- Closes the right side of a towing robot over its drive wheel and chassis wall. People and cages will brush against it.
- Datum: the robot's pivot line, the floor, and the wall's outer face. Millimetres.
- Tyre: 200 in diameter, axle 60 behind and 100 up, outer face 19 out. Its end screw reaches 29.4 out.
- The hood ends 2 out from the wall, its top 585 up.
- A trim strip along the upper rim, above 430 up, fills from 3 to 18 out.
- Four posts, 30 in diameter, are glued to its flat inside and hang in the wall's keyholes. They hold that inside 40 out, and stand 270 behind and 270 ahead at 480 up, 195 behind at 74 up, and 270 ahead at 125 up. Two more, 230 and 270 behind at 400 up, carry a strap that one screw locks.
- At the front, a scanner looks out between 93 and 132 up, just inboard of the rim.
- Room: no more than 50 out, 20 clear of the floor, 750 long.
- Tooling must be cheap at 60 a year.

A large shallow shell at 60 a year suits thermoforming: one simple mould, then a router for the edges. White 4 mm ABS sheet leaves a wall of about 3.5 mm.

The shell is 712 mm long and runs from 30 to 588 mm up. Its skirt has 3 degrees of draft, and the corners are rounded by 75 mm below and 95 mm above, so the sheet draws evenly. The outer face stands 43.5 mm from the wall, leaving 10.6 mm inside over the wheel's end screw.

The tyre passes through the lower skirt. A notch 190 mm long and 17 mm deep clears its outer face by 5 mm. Above 430 mm the rim is cut back by 11 mm to seat the trim strip. A 6 mm notch in the front rim continues the scanner's opening.

Over the wheel the face is a flat disc of 201 mm radius in a 3 mm ring groove.

The part in build123d (millimetres):

```python
"""Right cover.

x runs forward from the pivot line, y up from the floor, and z outward from the rim, which lies 7 outside the wall's outer face.
SIDE_Y and TRIM_Y are measured from the robot's middle, 271 inside that face.
"""

import functools
import math
from build123d import *

SIDE_L, SIDE_LOW, SIDE_TOP = 712, 30, 588
SIDE_R_TOP, SIDE_R_LOW = 95, 75
SIDE_Y, SIDE_DEPTH = 278, 36.5  # rim, and outer face beyond it
SIDE_WALL = 3.5  # formed from 4 mm sheet
SIDE_DRAFT, SIDE_EDGE_R, SIDE_CROWN_R, SIDE_CROWN_A = 3, 14, 180, 17
DISC_X, DISC_Z, DISC_R = -60, 195, 201  # the flat disc over the wheel
DISC_GROOVE, DISC_FLOOR, DISC_SLOPE = 3, 3, 30
RIB_GAIN = 0.15  # the sheet stays thicker behind the groove
TRIM_Y = 274
TRIM_T = 15
TRIM_END = 430
WHEEL_NOTCH = (190, 17)  # length and depth of the wheel's way through the skirt
SCAN_NOTCH = (99, 136, 6)  # bottom, top and depth of the notch in the rim beside the scanner's opening
UP = (Align.CENTER, Align.CENTER, Align.MIN)
CUT = Mode.SUBTRACT


def outline(*corners):
    """A sketch through the corners (x, y) or (x, y, radius)."""
    with BuildSketch() as sketch:
        with BuildLine():
            Polyline(*[c[:2] for c in corners], close=True)
        make_face()
        for x, y, radius in (c for c in corners if len(c) == 3):
            fillet(sketch.vertices().sort_by_distance((x, y, 0))[0], radius)
    face = sketch.face()
    return face if face.normal_at().Z > 0 else -face


def brick(x0, x1, y0, y1, z0, z1, mode=Mode.ADD):
    with Locations(((x0 + x1) / 2, (y0 + y1) / 2, (z0 + z1) / 2)):
        Box(abs(x1 - x0), abs(y1 - y0), abs(z1 - z0), mode=mode)


def side_outline(inset=0):
    x, low, top = SIDE_L / 2 - inset, SIDE_LOW + inset, SIDE_TOP - inset
    return outline((-x, low, SIDE_R_LOW - inset), (x, low, SIDE_R_LOW - inset), (x, top, SIDE_R_TOP - inset), (-x, top, SIDE_R_TOP - inset))


def side_slab(wall, edge_r, crown_a):
    """A side cover as a solid on its rim: a drafted skirt, a round edge and a shallow crown that runs out flat."""
    band, draft, slope = SIDE_R_LOW - 5, math.radians(SIDE_DRAFT), math.radians(crown_a)
    edge_z = SIDE_DEPTH - SIDE_CROWN_R * (1 - math.cos(slope)) - edge_r * math.cos(slope)
    edge_in = edge_z * math.tan(draft) + edge_r / math.cos(draft)
    with BuildPart() as slab:
        with BuildSketch(Plane.YZ.shift_origin((0, SIDE_LOW, 0))) as section:
            with BuildLine():
                skirt = Line((wall / math.cos(draft), 0), (edge_in - (edge_r - wall) * math.cos(draft), edge_z + (edge_r - wall) * math.sin(draft)))
                edge = JernArc(skirt @ 1, skirt % 1, edge_r - wall, SIDE_DRAFT + crown_a - 90)
                if crown_a:
                    edge = JernArc(edge @ 1, edge % 1, SIDE_CROWN_R - wall, -crown_a)
                Polyline(edge @ 1, (band, SIDE_DEPTH - wall), (band, 0), skirt @ 0)
            make_face()
        sweep(section.sketch, side_outline().outer_wire())
        extrude(side_outline(band), amount=SIDE_DEPTH - wall)
    return slab.part


@functools.cache
def side_skin(wall=0):
    """The outside of a side cover, or with wall its inside: the slab, with the disc in its ring groove."""
    top, run = SIDE_DEPTH - wall, 1 / math.tan(math.radians(DISC_SLOPE))
    shift = wall * math.tan(math.radians(DISC_SLOPE / 2)) + RIB_GAIN * bool(wall)
    floor_r = DISC_R + DISC_GROOVE * run + DISC_FLOOR + shift
    with BuildPart() as disc:
        with Locations((DISC_X, DISC_Z, -1)):
            Cone(DISC_R - shift + (top + 1) * run, DISC_R - shift - run, top + 2, align=UP)
        add(side_slab(wall, 9, 0), mode=Mode.INTERSECT)
    with BuildPart() as skin:
        add(side_slab(wall, SIDE_EDGE_R, SIDE_CROWN_A))
        with Locations((DISC_X, DISC_Z, top - DISC_GROOVE - RIB_GAIN * bool(wall))):
            Cone(floor_r, floor_r + 10 * run, 10, align=UP, mode=CUT)
        add(disc.part)
    return skin.part


@functools.cache
def make_right_cover():
    with BuildPart() as cover:
        add(side_skin())
        add(side_skin(SIDE_WALL), mode=CUT)
        brick(-SIDE_L, SIDE_L, TRIM_END, 2 * SIDE_TOP, -1, TRIM_Y + TRIM_T - SIDE_Y, CUT)  # seat of the trim band
        brick(DISC_X - WHEEL_NOTCH[0] / 2, DISC_X + WHEEL_NOTCH[0] / 2, 0, 2 * SIDE_LOW, -1, WHEEL_NOTCH[1], CUT)
        brick(SIDE_L / 2 - SIDE_EDGE_R, SIDE_L, *SCAN_NOTCH[:2], -1, SCAN_NOTCH[2], CUT)
    return cover.part


result = make_right_cover()
```
